The second hand of our wall clock jumps once a second, driven by a very small motor. It must be light and nearly balanced: no more than 0.05 N mm from its own weight.

It is riveted to a brass socket on the seconds pin. The socket has a shoulder 3 mm in diameter and 0.5 mm long, a 6 mm cap in front, and a bead behind that spreads to 3.6 mm. Taking the hand's rear face as datum, the glass is 4.2 mm in front and the top of the minute hand's nut is 1.5 mm behind. The dial's track starts 160.5 mm from the axis.

It should stand out from a black hour hand and minute hand on a white dial. Used indoors. Make 20,000 a year.

The socket's shoulder takes 0.5 mm sheet. 5052-H32 aluminium keeps the hand to about 0.6 g. It is pierced and blanked in a progressive die and painted red, to stand out from the black hands.

The blade is 130 mm long and tapers from 1.8 to 0.9 mm, which takes weight off where it counts most. Alone it would load the pin with 0.13 N mm. A tail 69 mm long and 3.5 mm wide balances about four fifths of that and leaves 0.024 N mm, half of what is allowed.

Round the 3 mm hole is a hub of 7.5 mm. It shows as a narrow rim round the 6 mm cap and leaves about 2.2 mm of metal round the hole. A neck 2.4 mm wide joins hub and tail.

The model, in FreeCAD:

```python
"""Second hand."""

import FreeCAD as App
import Part
from FreeCAD import Vector

HAND_CORNER = 0.3
HAND_T = 0.5
SECOND_L = 130
SECOND_HUB, SECOND_ROOT, SECOND_TIP = 7.5, 1.8, 0.9
SECOND_TAIL, TAIL_W, NECK_W, NECK_L = 69, 3.5, 2.4, 7
SHOULDER_D = 3

side = [(TAIL_W / 2, -SECOND_TAIL), (TAIL_W / 2, -NECK_L - 1), (NECK_W / 2, -NECK_L),
        (NECK_W / 2, 0), (SECOND_ROOT / 2, 0), (SECOND_TIP / 2, SECOND_L)]

# The hub's seam is turned to +y, where the hand covers it
hub = Part.makeCylinder(SECOND_HUB / 2, HAND_T)
hub.rotate(Vector(0, 0, 0), Vector(0, 0, 1), 90)

outline = [Vector(x, y, 0) for x, y in side + [(-x, y) for x, y in side[::-1]]]
profile = Part.Face(Part.makePolygon(outline + outline[:1]))
hand = profile.extrude(Vector(0, 0, HAND_T)).fuse(hub).removeSplitter()

upright = [e for e in hand.Edges if e.BoundBox.ZLength > HAND_T / 2]
hand = hand.makeFillet(HAND_CORNER, upright)
hand = hand.cut(Part.makeCylinder(SHOULDER_D / 2, HAND_T + 2, Vector(0, 0, -1)))

result = hand
Part.show(result)
```
